A flat slide valve steers the air in a diaphragm pump. Its sealing ring rubs on a ground stainless plate and is carried by a moving frame above.

- Plate: an exhaust port with a feed port each side, parted by curved webs. At each end of an 11 mm travel the ring must cover the web, which lies between radii of 12.5 and 16 mm from the ring's centre.
- Frame: a round spigot, 24.4 mm across, reaches down to 1.5 mm above the plate. Its shoulder, up to 15.2 mm in radius, sits 5.5 mm above the plate.
- An O-ring, 24 × 2 mm, goes round the spigot and must seal it to this part.
- Outside is supply air at up to 8 bar, inside is exhaust. The air presses the ring down with up to 643 N.
- 400 shifts a minute, no oil, 60 °C.
- 5,000 a year.

The ring has to rub on steel for years without oil, and pressure already holds it down, so it can be a simple acetal moulding that wears itself flat.

The sealing face runs from 12.5 to 16 mm in radius, exactly the web's width. That is 313 mm², so 643 N comes to about 2 MPa.

Above a shelf 2.5 mm from the plate the bore widens to 13.8 mm in radius. That leaves 1.6 mm beside the spigot for the 2 mm O-ring, a squeeze of 20%. A small flare at the top leads the O-ring in. The bore below the shelf clears the spigot by about 0.4 mm, so the ring can settle on the plate even if the frame tilts a little.

It is 5.5 mm high, to meet the frame's shoulder. The outside tapers by 0.1 mm, and the steps open upward, so it leaves a plain two-part mould.

The model, in CadQuery:

```python
"""Valve cup."""

import cadquery as cq

CUP_R = 16
CUP_BORE_R = 12.5
CUP_H = 5.5
CUP_SHELF = 2.5
CUP_SPIGOT_R = 12.2
CUP_GLAND = 1.6

gland = CUP_SPIGOT_R + CUP_GLAND
cup = (
    cq.Workplane("XZ")
    .polyline(
        [
            (CUP_BORE_R, 0),
            (CUP_R, 0),
            (CUP_R - 0.1, CUP_H),
            (gland + 0.3, CUP_H),
            (gland, CUP_H - 0.6),
            (gland, CUP_SHELF),
            (CUP_BORE_R + 0.05, CUP_SHELF),
        ]
    )
    .close()
    .revolve(360, (0, 0, 0), (0, 1, 0))
)

result = cup
```
